We need a small removable cover for the service window in the side of a robot's metal housing.

- Datum: the window's centre. The window is 131 x 80 mm with 4 mm corners, in a wall 2 mm thick.
- Behind the wall a frame with an opening of 121 x 75 mm backs the cover. It has an M4 nut 19 mm above the centre, on a tab 15 mm wide that reaches down into the opening and ends 11.5 mm above the centre.
- A flat Wi-Fi antenna, 90 x 20 mm, is stuck to the cover's inside, 12 mm below the centre. The wall around it is metal, so its signal has to leave through this cover.
- Staff open it on site to change a recording drive, with one common tool.
- It may stand up to 2 mm proud of the wall.
- The yearly need is 400.

The antenna rules out metal, so the hatch is ABS. A flat plate is all the window asks for, and 400 a year do not call for a mould; it is routed from 3 mm sheet. A laser would melt and char the edge, and ABS gives off toxic fumes under it.

At 130 x 79 mm, with the window's own 4 mm corners, it has 0.5 mm of play all round. It rests on the frame, 4.5 mm at each end and 2 mm above and below. The window's edge keeps it from turning, so one M4 screw in a 4.5 mm hole is enough to hold it.

The wall is 2 mm thick, so the plate stands 1 mm proud, which gives fingers an edge to pull. Its back is plain, and the antenna sticks to it inside the frame's opening.

The part in build123d (millimetres):

```python
"""Hatch."""

from build123d import *

WINDOW_W = 131
WINDOW_H = 80
WINDOW_R = 4
HATCH_T, HATCH_PLAY, HATCH_SCREW_Y = 3, 0.5, 19
CLEAR = {3: 3.4, 4: 4.5, 5: 5.5, 6: 6.6, 8: 9}


def holes(points, d, depth, plane=Plane.XY):
    """Round holes from a plane, along its normal for a positive depth."""
    with BuildSketch(plane) as circles:
        with Locations(*points):
            Circle(d / 2)
    extrude(circles.sketch, amount=depth, dir=plane.z_dir, mode=Mode.SUBTRACT)


with BuildPart() as hatch:
    with BuildSketch():
        RectangleRounded(WINDOW_W - 2 * HATCH_PLAY, WINDOW_H - 2 * HATCH_PLAY, WINDOW_R)
    extrude(amount=HATCH_T)
    holes([(0, HATCH_SCREW_Y)], CLEAR[4], HATCH_T)

result = hatch.part
```
